Each axis motor of a router drives a rack through a pinion. This part joins the motor to the machine and lets a fitter set the mesh.

Datum: the motor's shaft.
- Motor: 90 mm square face, its centre 14 mm off the shaft; pilot 36 mm across and 3 mm high; four M6 threads on a 64 mm square about the face's centre.
- Machine: flat steel with four M6 threads, 120 x 56 mm apart, about the same centre. The long way points at the rack.
- Adjustment: 4 mm each way toward and from the rack.
- The mount's screws go in from the motor's side, with the motor in place. Their heads are 13.8 mm across.
- Worst load: 813 N along the rack and 296 N away from it, where the teeth meet, 15.6 mm from the shaft on the side away from the motor's centre.
- Four to a machine, 1,200 a year.

The motor's own holes can't slide, so a plate between motor and machine does. It is flat 6 mm steel, laser-cut, countersunk and powder-coated.

The motor screws come from the far side, which has to lie flat on the machine. Their countersunk heads take 3.4 mm of the thickness and end up flush. A 36.4 mm bore centres the pilot.

Four slots, 6.6 mm wide and 8 mm between centres, give the 4 mm each way. The plate is as wide as the motor, 90 mm, and 150 mm long, so the slots lie beyond the motor's body. Even at the end of the adjustment a screw head clears it by 4 mm, and 7.7 mm of metal remains outside each slot.

Friction holds the setting. The two forces add up to 216 N a screw, and their twist, 30 mm off centre, to 91 N more. At a friction of 0.15 that asks 2 kN from each M6, easily reached.

The part in OpenSCAD (millimetres):

```openscad
// Motor plate.

$fn = 96;

BOTH = [-1, 1];
PLATE = 6;
CLEAR = [[3, 3.4], [4, 4.5], [5, 5.5], [6, 6.6], [8, 9], [10, 11], [12, 13]];
SUNK_HEAD = 2.24;  // ISO 10642, in diameters
MOTOR_W = 90;
MOTOR_OFFSET = 14;
MOTOR_HOLES = 64;
PILOT_D = 36;
MOUNT_L = 150;
MOUNT_R = 6;
MOUNT_SLOTS = [120, 56];
MESH_ADJUST = 8;
eps = 0.01;

module corners(width, height) {
    for (u = BOTH, v = BOTH)
        translate([u * width / 2, v * height / 2])
            children();
}

// Countersunk hole, down from z = 0
module sunk_hole(d, depth) {
    r = lookup(d, CLEAR) / 2;
    head_r = SUNK_HEAD * d / 2;
    rotate_extrude()
        polygon([
            [0, -depth - eps],
            [r, -depth - eps],
            [r, r - head_r],
            [head_r + eps, eps],
            [0, eps]
        ]);
}

module slot(length, d) {
    hull()
        for (u = BOTH)
            translate([u * length / 2, 0])
                circle(d = d);
}

module motor_plate() {
    difference() {
        linear_extrude(PLATE)
            difference() {
                translate([MOTOR_OFFSET, 0])
                    offset(r = MOUNT_R)
                        square([MOUNT_L - 2 * MOUNT_R, MOTOR_W - 2 * MOUNT_R], center = true);
                circle(PILOT_D / 2 + 0.2);
                translate([MOTOR_OFFSET, 0])
                    corners(MOUNT_SLOTS[0], MOUNT_SLOTS[1])
                        slot(MESH_ADJUST, lookup(6, CLEAR));
            }
        translate([MOTOR_OFFSET, 0, PLATE])
            corners(MOTOR_HOLES, MOTOR_HOLES)
                sunk_hole(6, PLATE);
    }
}

motor_plate();
```
